- Outer post of a robot's tower, one at each side of a middle post. One part number should serve both sides.
- Heights are from the deck it stands on. The top plate lies at 1,196 mm.
- Deck and top plate: M6 x 20 screws along the post, through 4.8 and 6.4 mm of plate.
- Front face, on its centreline: M5 screws at 28.5 and 71.5; M4 at 258.5, 714.5, 968.5 and 1,186.5.
- Rear face: M4 standoffs with 6 mm studs at 286.5, 526.5, 646.5, 716.5 and 1,096.5.
- Outer face, 10 mm ahead of the centreline: M3 standoffs at 551.5 and 791.5.
- Inner face, 3 mm behind the centreline, only on the right-hand post seen from the front: M3 screws of a cable chain at 694.5 and 708.5.
- Load: 25 N m at the foot in any direction, when someone leans on the tower.
- Make 300 a year.

Nearly everything on this post is a screw, so the section is drawn round threads. I extrude it in 6063 aluminium, 30 x 60 mm, with the 60 mm running front to back. A die is a modest cost for 300 lengths, and then each post only needs sawing, drilling and tapping.

The front and rear walls are 6 mm thick for the M4 and M5 threads. The side walls are 3 mm, enough for M3. Each corner is a solid block with a 5 mm port, which is tapped M6 18 mm deep at both ends, so the post needs no feet or brackets.

In its weak direction the section has a modulus of about 5,600 mm³, so 25 N m bends it with some 4.5 MPa.

Both side faces get the M3 holes for the outer standoffs, and one face also gets the chain's. Either post then fits either side, at the price of a few unused holes.

The part in CadQuery (millimetres):

```python
"""Upright."""

import cadquery as cq

STEEL_THICK = 6.35
STEEL = 4.76
PITCH = {3: 0.5, 4: 0.7, 5: 0.8, 6: 1.0, 16: 1.0, 22: 1.5}
CASTOR_H = 70
CHASSIS_Z = CASTOR_H
POST_H = 152.4
CHASSIS_TOP = CHASSIS_Z + STEEL_THICK
DECK_Z = CHASSIS_TOP + POST_H
DECK_TOP = DECK_Z + STEEL
PROFILE, PROFILE_WALLS, PROFILE_PORT, PROFILE_L, PROFILE_THREAD = (30, 60), (3, 6), (9.5, 24.5), 1196, 18
UPRIGHT_X, FRAME_Y = 122, 10
FRAME_X = (-UPRIGHT_X, 0, UPRIGHT_X)
MOTOR_PLATE_SCREWS = [(x, z) for x in FRAME_X for z in (262, 305)]
TRAY_SCREWS = [(x, z) for x in FRAME_X for z in (492, 948)]
HEAD_PLATE_SCREWS = [(x, z) for x in FRAME_X for z in (1202, 1420)]
SHELL_POSTS = [(s * UPRIGHT_X, z) for z in (520, 950, 1330) for s in (-1, 1)]
SERVICE_POSTS = [(-UPRIGHT_X, z) for z in (760, 880)]
BAND_SCREW_Z = (785, 1025)
CHAIN_Y = 13
CHAIN_FIXED_Z = 935


def grid(pitch, at=(0, 0)):
    """The corners of a rectangular hole pattern."""
    return sorted({(at[0] + i * pitch[0] / 2, at[1] + k * pitch[1] / 2) for i in (-1, 1) for k in (-1, 1)})


PORTS = grid((2 * PROFILE_PORT[0], 2 * PROFILE_PORT[1]))
CHAIN_SCREW_Z = [CHAIN_FIXED_Z + s * 7 for s in (-1, 1)]


def bores(body, plane, origin, d, depth, points):
    """Holes that go in from a face of the profile; depth is signed along the plane's normal."""
    face = cq.Workplane(plane, origin=origin)
    return body.copyWorkplane(face).pushPoints(points).circle(d / 2).cutBlind(depth)


def level(screws):
    return sorted({(0, z - DECK_TOP) for _, z in screws})


def sides(y, heights):
    return [(y - FRAME_Y, z - DECK_TOP) for z in heights]


def profile():
    """An extrusion with thick ends to tap, and four screw ports."""
    (wide, deep), (side, end) = PROFILE, PROFILE_WALLS
    void = (
        cq.Workplane("XY")
        .rect(wide - 2 * side, deep - 22)
        .extrude(PROFILE_L)
        .union(cq.Workplane("XY").rect(wide - 22, deep - 2 * end).extrude(PROFILE_L))
        .edges("|Z")
        .fillet(1.5)
    )
    body = cq.Workplane("XY").rect(wide, deep).extrude(PROFILE_L).edges("|Z").fillet(1).cut(void)
    return bores(body, "XY", (0, 0, 0), 6 - PITCH[6], PROFILE_L, PORTS)


(wide, deep), (side, end) = PROFILE, PROFILE_WALLS
front, rear = (0, -deep / 2, 0), (0, deep / 2, 0)
right, left = (wide / 2, 0, 0), (-wide / 2, 0, 0)

# the profile stands on z = 0
part = profile()
part = bores(part, "XY", (0, 0, 0), 6, PROFILE_THREAD, PORTS)
part = bores(part, "XY", (0, 0, PROFILE_L), 6, -PROFILE_THREAD, PORTS)
part = bores(part, "XZ", front, 5, -end, level(MOTOR_PLATE_SCREWS))
part = bores(part, "XZ", front, 4, -end, level([*TRAY_SCREWS, *HEAD_PLATE_SCREWS]))
part = bores(part, "XZ", rear, 4, end, level([*SHELL_POSTS, *SERVICE_POSTS]))
part = bores(part, "YZ", right, 3, -side, sides(0, BAND_SCREW_Z))
part = bores(part, "YZ", left, 3, side, [*sides(0, BAND_SCREW_Z), *sides(CHAIN_Y, CHAIN_SCREW_Z)])

result = part
```
